A temperature sensor, 3 mm thick and 238 mm long under its 8 mm head, is to measure the culture in a glass fermenter without touching it, and must draw out upwards; the vessel is steamed at 121 °C. Its pocket is welded into a 6.2 mm hole in the lid, which is 14 mm thick there, on radius 39 mm from the stirrer's axis, and a plug with a spigot 3.8 mm across and 2 mm long is welded into its lower end. Measured down from the lid's top face, the culture begins at 130 mm and the glass floor lies at 320 mm; two turbines, 45 mm across, stir it with a tip speed of up to 2.4 m/s, and 200 pockets are needed a year.

A straight piece of 6 × 1 mm tube, sawn to length, is all this takes. It is 316L, because it stands in the culture and is welded to the lid.

The 4 mm bore gives the 3 mm sensor 0.5 mm all round, so it slides in and out freely. The tube is 242 mm long. The plug's spigot fills the last 2 mm and the sensor's tip ends 2 mm above that, so the sensor hangs on its head and can't be pushed against the bottom.

The tube stands 23 mm above the lid's face, where the sensor's head can be gripped. It reaches 219 mm below, which puts 89 mm of it in the culture. It passes the turbines with 13.5 mm to spare.

If the culture moved as fast as the blade tips, the drag would be ½ × 1000 × 2.4² × 1.2 × 0.006 × 0.09 = 1.9 N. About 160 mm below the lid, on a section modulus of 17 mm³, that gives 18 MPa where the tube leaves the lid.

The model, in CadQuery:

```python
"""Thermowell, drawn upwards from its lower end at z = 0.

WELL_Z and WELL_TOP are heights above the bench, where the lid's top face lies at 339.
"""

import cadquery as cq

TUBE_D = 6
TUBE_WALL = 1
WELL_Z = 120
WELL_TOP = 362

hole = TUBE_D - 2 * TUBE_WALL
length = WELL_TOP - WELL_Z

result = (
    cq.Workplane("XY")
    .circle(TUBE_D / 2)
    .circle(hole / 2)
    .extrude(length)
)
```
